A printed aluminium placard, 240 x 330 x 2 mm, lies on the flat side of a palletizer's column, and this part holds its edges down so that they do not lift when dust is wiped off. The wall has four M4 threads at ±110 and ±155 mm from the placard's middle, and the placard has matching holes. The print fills the middle 200 x 290 mm and must stay in sight. One goes on each machine, 100 a year.

A flat frame the size of the placard presses on its whole edge with only the four screws that are there already. It is laser cut from 2 mm S235 and painted, and its front edges, outside and round the window, are broken 0.4 mm for the hand that wipes over them.

The border is 12 mm wide, which leaves a window of 216 x 306 mm round the print. The screws sit 10 mm from the edges, so a window with sharp corners would leave only 0.6 mm of steel beside their 4.5 mm holes. Rounding its corners to 14 mm leaves about 6 mm of steel beside each hole and still clears the corners of the print.

The model, in FreeCAD:

```python
"""Placard frame."""

import FreeCAD as App
import Part
from FreeCAD import Vector


def corners(x, y):
    return [(x, y), (-x, y), (-x, -y), (x, -y)]


def rounded_plate(length, width, radius):
    plate = Part.makeBox(length, width, COVER_T, Vector(-length / 2, -width / 2, 0))
    upright = [e for e in plate.Edges if e.BoundBox.ZLength > COVER_T / 2]
    return plate.makeFillet(radius, upright)


CLEAR = {3: 3.4, 4: 4.5, 5: 5.5, 6: 6.6, 8: 9, 10: 11, 12: 13.5, 16: 17.5}
COVER_T = 2
PLACARD_SIZE = (240, 330)
PLACARD_BORDER = 12
PLACARD_HOLES = corners(PLACARD_SIZE[0] / 2 - 10, PLACARD_SIZE[1] / 2 - 10)

frame = rounded_plate(*PLACARD_SIZE, 4)
window = rounded_plate(*[side - 2 * PLACARD_BORDER for side in PLACARD_SIZE], 14)
frame = frame.cut(window)
for x, y in PLACARD_HOLES:
    frame = frame.cut(Part.makeCylinder(CLEAR[4] / 2, COVER_T + 2, Vector(x, y, -1)))

result = frame
Part.show(result)
```
